Behind the moving head of a soldering robot is a cable box that overhangs the bridge. This part closes its underside and rear.

Datum: x from the head's middle, y rearward from the back plate's rear face, z up from the head's underside.

- Back plate: M3 threads at x = ±43, z = 168.5. A carriage arm lies against it up to z = 160.
- Side sheets: inner faces 97 mm apart, lower edges at z = 178, rear edges at y = 45.
- Roof: top at z = 275, rear edge at y = 43.5, with M3 threads there at x = ±35, z = 272.
- A harness enters at x = -22, z = 243.5 through a grommet for a 35 mm hole.
- A cable chain's bracket is screwed on from outside with two M4 at x = 15 and 35, z = 214. It pulls with less than 10 N.
- The head moves at up to 5 m/s². 300 a year.

One strip of 1.5 mm sheet with two bends closes both faces. A 15 mm tab lies on the back plate, the middle forms the box's floor at z = 178, and the rear wall rises to the roof's top. The tab ends at z = 163, 3 mm above the carriage arm.

The cover is 96.4 mm wide, which leaves 0.3 mm to each side sheet. The rear wall lies on the roof's edge and ends flush with the sides. Four 3.4 mm holes take the M3 screws, all driven from behind, so the box opens without touching the rest of the head.

The sheet is too thin for M4 threads, so the bracket's two 5.4 mm holes take press-in nuts. The harness gets its 35 mm hole beside them. DC01 folds easily, and powder coating protects it.

CAD program (build123d, mm):

```python
"""Head rear cover. Its outside is y = 0."""

import math
from build123d import *

RIGHT = (1, 0, 0)
BACK = (0, 1, 0)
UP = (0, 0, 1)
CUT = Mode.SUBTRACT


def grid(xs, ys, zs):
    """A pattern of points; each coordinate is one value or several."""
    xs, ys, zs = (v if isinstance(v, (tuple, list, range)) else (v,) for v in (xs, ys, zs))
    return [(x, y, z) for x in xs for y in ys for z in zs]


def pair(half, middle=0):
    return middle - half, middle + half


SHEET, BEND_R, SEAM = 1.5, 1.5, 0.3
CLEAR = {2: 2.4, 3: 3.4, 4: 4.5, 5: 5.5, 6: 6.6, 8: 9}
CLINCH_HOLE = {3: 4.2, 4: 5.4}
GROMMET_HOLE = 35
HEAD_W = 100
HEAD_H = 275
HEAD_BACK = 100
HEAD_REAR, HEAD_REAR_Z = 145, 178  # the cable box above the bridge
HEAD_IN = HEAD_W / 2 - SHEET
HEAD_ROOF_T = 6
REAR_TAB, REAR_TAB_SCREWS = 15, grid(pair(43), HEAD_BACK + SHEET, 168.5)
REAR_TOP_SCREWS = grid(pair(35), HEAD_REAR, HEAD_H - HEAD_ROOF_T / 2)
HEAD_GROMMET = (-22, HEAD_REAR, 243.5)
CHAIN_ARM_SCREWS = grid((15, 35), HEAD_REAR, 214)


def moved(place, points):
    """A pattern as it lies after a placement or a shift."""
    place = place if isinstance(place, Location) else Pos(*place)
    return [tuple((place * Pos(p)).position) for p in points]


def facing(way, points):
    return [Location(Plane(p, z_dir=way)) for p in points]


def outline(corners):
    """A face through corners (u, v), or (u, v, radius) where it is rounded."""
    clockwise = sum(a[0] * b[1] - a[1] * b[0] for a, b in zip(corners, corners[1:] + corners[:1])) < 0
    face = Face(Wire.make_polygon([c[:2] for c in (corners[::-1] if clockwise else corners)]))
    for radius in {c[2] for c in corners if len(c) == 3 and c[2]}:
        face = face.fillet_2d(radius, [v for v in face.vertices() if any(c[2:] == (radius,) and math.dist(c[:2], (v.X, v.Y)) < 1e-6 for c in corners)])
    return face


def folded(points, radius=BEND_R):
    """The section of a bent sheet, which lies to the left of the points."""
    points = [Vector(*p) for p in points]
    ways = [(b - a).normalized() for a, b in zip(points, points[1:])]
    near, far = [], []
    for p, a, b in zip(points, ways[:1] + ways, ways + ways[-1:]):
        q, turn = p + Vector(-a.Y - b.Y, a.X + b.X) * (SHEET / (1 + a.dot(b))), a.cross(b).Z
        near.append((p.X, p.Y, (radius + SHEET * (turn > 0)) * (abs(turn) > 1e-6)))
        far.append((q.X, q.Y, (radius + SHEET * (turn < 0)) * (abs(turn) > 1e-6)))
    return outline(near + far[::-1])


def prism(axis, span, sketch, mode=Mode.ADD):
    """Extrudes a sketch drawn in (y, z), (x, z) or (x, y) over a span of the third axis."""
    plane, way = {"x": (Plane.YZ.offset(span[0]), RIGHT), "y": (Plane.XZ.offset(-span[0]), BACK), "z": (Plane.XY.offset(span[0]), UP)}[axis]
    extrude(plane * sketch, amount=span[1] - span[0], dir=way, mode=mode)


def pierce(way, points, d, depth=SHEET):
    """Round holes into the face that looks along way."""
    with Locations(*facing(way, points)):
        Cylinder(d / 2, depth, align=(Align.CENTER, Align.CENTER, Align.MAX), mode=CUT)


tab, shift = HEAD_BACK + SHEET - HEAD_REAR, (0, -HEAD_REAR, 0)
with BuildPart() as cover:
    prism("x", pair(HEAD_IN - SEAM), folded([(tab, HEAD_REAR_Z - REAR_TAB), (tab, HEAD_REAR_Z), (0, HEAD_REAR_Z), (0, HEAD_H)]))
    pierce(BACK, moved(shift, REAR_TAB_SCREWS + REAR_TOP_SCREWS), CLEAR[3])
    pierce(BACK, moved(shift, [HEAD_GROMMET]), GROMMET_HOLE)
    pierce(BACK, moved(shift, CHAIN_ARM_SCREWS), CLINCH_HOLE[4])

result = cover.part
```
